This frame carries the tilting unit of a portable two-axis motion table at both ends. Heights are from its sole, widths from the middle.
- Tilt axis 250 up. At each end a 90 mm bearing cartridge enters from outside and seats on a face at ±215, with six M5 on radius 52. A housing adds four M4 on radius 75.
- The tilting unit is 356 wide. Its balance weights, 152 to 174 from the middle, sweep a radius of 152; the centre sweeps 166.
- The base offers seven M8 on radius 77, every 45° from 112.5°, and two 8 mm pins at ±(120, 70), 10 high.
- Cables up to 8.5 thick cross under the frame lengthwise, from a connector box at the +x end with a window 124 wide and 22 high, past a board 44 x 62 and 19 high that needs access from above.
- A socket bracket takes two M4 in the face at -215, 93 up and 20 either side of the middle; a cable tie takes one M4 in the face at +215, 133 up in the middle. A spirit level, 18 across its body and 24 across its flange, sits on radius 77 at 67.5°.
- 34 kg turns, with 22 N m at most.
- Both seats in line, each face within ±0.05.
- Carried by hand; 40 a year.

A solid block of this size would weigh 77 kg, so the frame is sand-cast in A356 and milled only where something fits. The sole comes first. Both seats and their faces are finished last, in one holding, so they are in line.

The uprights are 27 mm thick and leave 376 between them, 10 mm clear of the unit on each side. Pockets 10 deep lighten their outer faces and leave 12 mm ribs. Slopes brace the uprights to the 30 mm floor. Where the weights pass, the slopes lie 139 mm below the axis, less than the 152 swept, so pockets are sunk into them between side ribs.

A channel 22 high under the floor takes the cables, and an 80 mm well over the board is closed by a recessed cover. The floor bulges to 202 mm in the middle, round the bolt circle.

One pin enters a hole and the other a slot that points at it, so the pins' distance may vary without forcing the frame.

The part in CadQuery (millimetres):

```python
"""Yoke."""

import math
import cadquery as cq

PITCH = {3: 0.5, 4: 0.7, 5: 0.8}
CLEARANCE = {8: 9.0}
POINT = 0.3  # height of a drill's point, in diameters
LEAD = 0.5  # lead-in chamfer of every bore and spigot
YOKE_BREAK = 0.5  # chamfer of the milled edges on the casting
PRESS = 0.02  # a pin's hole is reamed that much under where it stays, and over where it slips in
SHEET_PLAY = 0.8  # of a cut cover in its recess, on the diameter


def end(x, z=0):
    """A face across the tilt axis that looks outward; its own x points down, to where the cables leave."""
    return cq.Plane((x, 0, z), (0, 0, -1), (math.copysign(1, x), 0, 0))


def polar(r, angle):
    return r * math.cos(math.radians(angle)), r * math.sin(math.radians(angle))


def circle_of(count, r, start=0):
    return [polar(r, start + 360 * k / count) for k in range(count)]


def mirrored(half):
    """A whole outline from its right half."""
    return half + [(-x, *rest) for x, *rest in reversed(half)]


def outline(points):
    """A polygon; a third number rounds that corner."""
    corners = [p[:2] for p in points]
    sketch = cq.Sketch().polygon(corners + corners[:1])
    for x, y, radius in (p for p in points if len(p) > 2):
        sketch = sketch.vertices(cq.selectors.NearestToPointSelector((x, y, 0))).fillet(radius).reset()
    return sketch


def turned(face, at, profile):
    """Round cutters at places in a face, from half their section; its y points out of the metal."""
    cutter = cq.Workplane("XZ").polyline(profile).close().revolve(360, (0, 0, 0), (0, 1, 0)).val()
    return cq.Workplane(face).pushPoints(at).eachpoint(lambda place: cutter.moved(place), True)


def tapped(face, at, size, depth):
    """Blind tapped holes; threads are plain, at their major diameter."""
    r = size / 2
    drill_d = round(size - PITCH[size] + 0.01, 1)
    drill_depth = depth + 3 * PITCH[size]
    core = drill_d / 2
    return turned(
        face,
        at,
        [(0, 0), (r, 0), (r, -depth), (core, -depth), (core, -drill_depth), (0, -drill_depth - POINT * drill_d)],
    )


YOKE_OUT, YOKE_IN, YOKE_HALF, YOKE_FOOT, YOKE_FLOOR = 215, 188, 85, 165, 30
YOKE_AXIS, YOKE_TOP, YOKE_CORNER = 250, 332, 40
SLOPE_FROM, SCOOP_FROM, YOKE_RIB = 93, 132, 12  # where the inner slope and its pocket leave the floor
BULGE_X, BULGE_Y = 55, 101
OUTER_POCKET_DEEP, OUTER_POCKET_FROM, OUTER_PAD_R = 10, 101, 88
SLOPE_HOLE_D, SLOPE_HOLE_X = 42, 168
YOKE_EDGE, YOKE_FILLET = 2, 4
BOLT_R, BOLT_BORE = 77, (18, 17)
WELL_D, FLOOR_COVER_D, COVER_RECESS = 80, 102, 2
LEVEL_D, LEVEL_RECESS, LEVEL_DEEP = 24, 1, 7
CHANNEL_HALF, CHANNEL_HIGH, MOUTH_HALF = 17, 22, 62  # cable way under the yoke
CARTRIDGE_D = 90
CARTRIDGE_SCREWS = circle_of(6, 52, 30)
HOUSING_SCREWS = circle_of(4, 75, 45)
CLIP_Z = 142
BRACKET_SCREW = 16
SHELF_Z = 109

YOKE_BRACKET_SCREWS = [(BRACKET_SCREW, -20), (BRACKET_SCREW, 20)]
LEVEL_AT, *YOKE_BOLTS = circle_of(8, BOLT_R, 67.5)  # the level takes one place in the bolt circle
DOWEL_HOLE_AT, DOWEL_SLOT_AT = (120, 70), (-120, -70)
OUTER_KNEE = YOKE_FLOOR + YOKE_OUT - YOKE_FOOT
INNER_KNEE = YOKE_FLOOR + YOKE_IN - SLOPE_FROM
FLOOR_COVER_SCREWS = circle_of(4, 45)
DOWEL_D, DOWEL_DEEP = 8 + PRESS, 13
DOWEL_SLOT_LONG = 11


def bulge_outline():
    root = BULGE_X + BULGE_Y - YOKE_HALF
    return outline(mirrored([(BULGE_X, -BULGE_Y, 4), (root + 3, 3 - YOKE_HALF), (root + 3, YOKE_HALF - 3), (BULGE_X, BULGE_Y, 4)]))


def channel_outline():
    """The cable way under the floor; it widens toward the connector box."""
    half = [
        (-YOKE_FOOT, CHANNEL_HALF),
        (95, CHANNEL_HALF, 12),
        (95 + MOUTH_HALF - CHANNEL_HALF, MOUTH_HALF, 12),
        (YOKE_FOOT, MOUTH_HALF),
    ]
    return outline(half + [(x, -y, *r) for x, y, *r in reversed(half)])


def dowel_slot():
    """It points at the hole: one dowel places the yoke, the other only clocks it, so their distance may stray"""
    (x, y), (u, v) = DOWEL_HOLE_AT, DOWEL_SLOT_AT
    angle = math.degrees(math.atan2(y - v, x - u))
    return cq.Workplane("XY").pushPoints([DOWEL_SLOT_AT]).slot2D(DOWEL_SLOT_LONG, DOWEL_D, angle).extrude(DOWEL_DEEP)


def outer_pockets():
    """Two pockets either side of the middle rib, seen from outside an upright."""
    low = YOKE_AXIS - OUTER_POCKET_FROM
    long = low - 20
    return (
        cq.Sketch()
        .push([(low - long / 2, way * (YOKE_HALF / 2 - YOKE_RIB / 4)) for way in (-1, 1)])
        .rect(long, YOKE_HALF - 1.5 * YOKE_RIB)
        .reset()
        .circle(OUTER_PAD_R, mode="s")
        .vertices()
        .fillet(6)
        .reset()
    )


def slope_face(way):
    """The floor of the pocket in an inner slope, at its hole."""
    return cq.Plane((way * SLOPE_HOLE_X, 0, YOKE_FLOOR + SLOPE_HOLE_X - SCOOP_FROM), (0, 1, 0), (-way, 0, 1))


def slope_pockets():
    """The room that the weights swing through, between the ribs of the slopes."""
    scoop = [(SCOOP_FROM, YOKE_FLOOR, 12), (YOKE_IN, YOKE_FLOOR + YOKE_IN - SCOOP_FROM, 12), (YOKE_IN, INNER_KNEE + 20)]
    half = YOKE_HALF - YOKE_RIB
    return (
        cq.Workplane("XZ", origin=(0, half, 0))
        .placeSketch(outline(mirrored(scoop)))
        .extrude(2 * half)
        .faces("|Y")
        .edges("not >Z")
        .fillet(YOKE_FILLET)
    )


def yoke_as_cast():
    """All that the mould gives, drawn without machining stock or draft."""
    front = [
        (YOKE_FOOT, 0),
        (YOKE_FOOT, YOKE_FLOOR, 10),
        (YOKE_OUT, OUTER_KNEE, 10),
        (YOKE_OUT, YOKE_TOP + 10),
        (YOKE_IN, YOKE_TOP + 10),
        (YOKE_IN, INNER_KNEE, 8),
        (SLOPE_FROM, YOKE_FLOOR, 8),
    ]
    flank = [(YOKE_HALF + 10, -10), (YOKE_HALF + 10, YOKE_TOP - YOKE_CORNER - 10), (YOKE_HALF - YOKE_CORNER, YOKE_TOP, 4)]
    flanks = (
        cq.Workplane("YZ", origin=(-YOKE_OUT - 10, 0, 0))
        .placeSketch(outline(mirrored(flank)))
        .extrude(2 * (YOKE_OUT + 10))
    )
    bulge = cq.Workplane("XY").placeSketch(bulge_outline()).extrude(YOKE_FLOOR)
    cast = (
        cq.Workplane("XZ", origin=(0, YOKE_HALF, 0))
        .placeSketch(outline(mirrored(front)))
        .extrude(2 * YOKE_HALF)
        .faces("|Y")
        .edges("not (<Z or >Z)")
        .fillet(YOKE_EDGE)
        .intersect(flanks)
        .union(bulge)
        .cut(slope_pockets())
    )
    for way in (-1, 1):
        cast = cast.cut(cq.Workplane(end(way * YOKE_OUT, YOKE_AXIS)).placeSketch(outer_pockets()).extrude(-OUTER_POCKET_DEEP))
        cast = cast.cut(cq.Workplane(slope_face(way)).circle(SLOPE_HOLE_D / 2).extrude(-YOKE_FLOOR))
    return (
        cast.faces("|X")
        .filter(lambda f: abs(abs(f.Center().x) - YOKE_OUT + OUTER_POCKET_DEEP) < 0.01)
        .edges()
        .fillet(YOKE_FILLET)
    )


floor = cq.Workplane("XY", origin=(0, 0, YOKE_FLOOR))
recess_r = (FLOOR_COVER_D + SHEET_PLAY) / 2

yoke = (
    yoke_as_cast()
    .cut(cq.Workplane("XY").placeSketch(channel_outline()).extrude(CHANNEL_HIGH))
    .cut(floor.circle(recess_r).extrude(-COVER_RECESS))
    .cut(floor.circle(WELL_D / 2).extrude(-YOKE_FLOOR))
    .cut(dowel_slot())
)
yoke = yoke.edges("<Z").chamfer(YOKE_BREAK)
yoke = yoke.faces("|X").edges().filter(lambda e: e.Center().z > YOKE_TOP - YOKE_CORNER).chamfer(YOKE_BREAK)

# Rims of the outer pockets
yoke = (
    yoke.faces("<X or >X")
    .edges(
        cq.selectors.BoxSelector(
            (-YOKE_OUT - 1, -YOKE_HALF + YOKE_RIB / 2, OUTER_POCKET_FROM - 1),
            (YOKE_OUT + 1, YOKE_HALF - YOKE_RIB / 2, YOKE_AXIS),
        )
    )
    .chamfer(YOKE_BREAK)
)

# Bolts and level in the floor
yoke = yoke.copyWorkplane(floor).pushPoints(YOKE_BOLTS).cboreHole(CLEARANCE[8], *BOLT_BORE, YOKE_FLOOR)
yoke = (
    yoke.copyWorkplane(floor)
    .pushPoints([LEVEL_AT])
    .cboreHole(BOLT_BORE[0], LEVEL_D + 1, LEVEL_RECESS, LEVEL_RECESS + LEVEL_DEEP + 0.5)
)

# Rims of the cover's recess and the bolts' counterbores
yoke = (
    yoke.edges("%CIRCLE")
    .filter(
        lambda e: abs(e.Center().z - YOKE_FLOOR) < 0.01
        and min(abs(e.radius() - recess_r), abs(e.radius() - BOLT_BORE[0] / 2)) < 0.01
    )
    .chamfer(YOKE_BREAK)
)

yoke = yoke.cut(tapped(cq.Plane((0, 0, YOKE_FLOOR - COVER_RECESS), (1, 0, 0), (0, 0, 1)), FLOOR_COVER_SCREWS, 3, 10))
yoke = yoke.cut(
    turned(
        cq.Plane((*DOWEL_HOLE_AT, 0), (1, 0, 0), (0, 0, -1)),
        [(0, 0)],
        [(0, 0), (DOWEL_D / 2, 0), (DOWEL_D / 2, -DOWEL_DEEP), (0, -DOWEL_DEEP - POINT * 8)],
    )
)

# Cartridge bores with their lead-in, and the screws around them
bore_r, bore_deep = CARTRIDGE_D / 2, YOKE_OUT - YOKE_IN
bore = [(0, 0), (bore_r + LEAD, 0), (bore_r, -LEAD), (bore_r, -bore_deep), (0, -bore_deep)]
for way in (-1, 1):
    face = end(way * YOKE_OUT, YOKE_AXIS)
    yoke = (
        yoke.cut(turned(face, [(0, 0)], bore))
        .cut(tapped(face, CARTRIDGE_SCREWS, 5, 12))
        .cut(tapped(face, HOUSING_SCREWS, 4, 11))
    )
yoke = yoke.cut(tapped(end(YOKE_OUT, CLIP_Z - 9), [(0, 0)], 4, 9))
yoke = yoke.cut(tapped(end(-YOKE_OUT, SHELF_Z), YOKE_BRACKET_SCREWS, 4, 9))

result = yoke
```
